- Intermediate shaft of a robot's roll drive: it takes torque from a large first wheel and drives the output wheel.
- Datum: the floor of the front bearing's pocket. The rear pocket's floor is 113 mm away. Both floors are relieved 2 mm deep, 42 mm across, so that only the outer rings touch them.
- Each end runs in a cylindrical roller bearing with 25 mm bore, 15 mm wide. Each inner ring has one rib and needs a shoulder. The shaft should float by 0.5 mm.
- The first wheel has a 30 mm bore, is 29 mm long, and must end 53 mm from the datum.
- The output wheel has 116 teeth of module 2.5, shifted −0.3, 56 to 91 mm from the datum; centre distance 163.75 mm.
- Mesh play 0.02 mm, half from each gear. The bearings sit in eccentric bushes, which are turned at assembly to set this play.
- Peak torque on this shaft 388 N m, in both directions; oil bath.
- 1,000 a year.

The centre distance leaves 15 teeth, with a root diameter under 33 mm. A separate pinion on a 25 mm shaft would have less than 4 mm of wall before any keyway, so the teeth are cut into the shaft itself. A shift of +0.3 avoids undercut and thickens their roots.

The teeth are 39 mm long, a little wider than the output wheel. Their front end is the stop for the first wheel. That wheel is shrunk on a 30.05 mm seat; 0.05 mm of interference grips about 600 N m, and an 8 mm key backs it up.

At peak, the teeth push with 22 kN. That bends the shaft, taken at the teeth's root diameter, with about 140 MPa.

The journals are 25.02 mm, a light press fit. Their shoulders are 82.5 mm apart, and the bearings have 113 − 2 × 15 = 83 mm between them, which leaves the 0.5 mm of float. The overall length is 112.5 mm. The shaft is turned, hobbed, case-hardened and ground.

CAD program (FreeCAD, mm):

```python
"""Axis 4 pinion shaft."""

import math

import FreeCAD as App
import Part
from FreeCAD import Vector

Z = Vector(0, 0, 1)


def polar(r, angle):
    return Vector(r * math.cos(math.radians(angle)), r * math.sin(math.radians(angle)), 0)


PRESSURE_ANGLE = math.radians(20)


def flank(module, count, shift, thin, heights=(0, 0.06, 0.2, 0.42, 0.7, 1)):
    """An involute flank from root to tip, as (radius, half the tooth's angle there)."""
    pitch = module * count / 2
    base, root, tip = pitch * math.cos(PRESSURE_ANGLE), pitch + (shift - 1.25) * module, pitch + (shift + 1) * module
    involute = lambda r: math.tan(math.acos(min(base / r, 1))) - math.acos(min(base / r, 1))
    half = (module * (math.pi / 2 + 2 * shift * math.tan(PRESSURE_ANGLE)) - thin) / (2 * pitch) + involute(pitch)
    low = max(base, root)
    return [(r, math.degrees(half - involute(r))) for r in [root] * (root < base) + [low + (tip - low) * f for f in heights]]


def toothed(module, count, start, end, shift, thin):
    """A spur gear; a tooth stands on +X."""
    rise, step, edges = flank(module, count, shift, thin), 360 / count, []
    for k in range(count):
        up, down = ([polar(r, k * step + way * a) + Z * start for r, a in rise] for way in (-1, 1))
        following = polar(rise[0][0], (k + 1) * step - rise[0][1]) + Z * start
        if len(up) > 6:
            edges.append(Part.LineSegment(up[0], up[1]).toShape())
        for points in (up[-6:], down[:-7:-1]):
            curve = Part.BSplineCurve()
            curve.interpolate(points)
            edges.append(curve.toShape())
            if points[-1] == up[-1]:
                edges.append(Part.LineSegment(up[-1], down[-1]).toShape())
        if len(up) > 6:
            edges.append(Part.LineSegment(down[1], down[0]).toShape())
        edges.append(Part.LineSegment(down[0], following).toShape())
    return Part.Face(Part.Wire(edges)).extrude(Z * (end - start))


def key_seat(wide, high, long, shaft, sunk, z):
    """The seat of a DIN 6885 A key on the shaft's +X side."""
    x, half = shaft / 2 - sunk, wide / 2
    low, top = z - long / 2 + half, z + long / 2 - half
    edges = [
        Part.LineSegment(Vector(x, half, low), Vector(x, half, top)),
        Part.Arc(Vector(x, half, top), Vector(x, 0, top + half), Vector(x, -half, top)),
        Part.LineSegment(Vector(x, -half, top), Vector(x, -half, low)),
        Part.Arc(Vector(x, -half, low), Vector(x, 0, low - half), Vector(x, half, low)),
    ]
    return Part.Face(Part.Wire([e.toShape() for e in edges])).extrude(Vector(high, 0, 0))


SET_THIN = 0.01  # this gear's share of the backlash
END_PLAY = 0.5
edge = 0.5
start, end = 53, 92
shoulder = end + 6 - END_PLAY
length = shoulder + 15

gear = toothed(2.5, 15, start, end, 0.3, SET_THIN)
gear = gear.multiFuse([
    Part.makeCylinder(25.02 / 2, 15),
    Part.makeCylinder(30.05 / 2, 38, Vector(0, 0, 15)),
    Part.makeCylinder(30 / 2, 6 - END_PLAY, Vector(0, 0, end)),
    Part.makeCylinder(25.02 / 2, 15, Vector(0, 0, shoulder)),
]).removeSplitter()

# every outer corner chamfered
corners = [(25.02, 0), (30.05, 15), (30, shoulder), (25.02, length)]
rims = [
    e for e in gear.Edges
    if isinstance(e.Curve, Part.Circle)
    and any(abs(2 * e.Curve.Radius - d) < 1e-4 and abs(e.CenterOfMass.z - z) < 1e-4 for d, z in corners)
]
gear = gear.makeChamfer(edge, rims)

result = gear.cut(key_seat(8, 7, 25, 30, 4, 38))
Part.show(result)
```
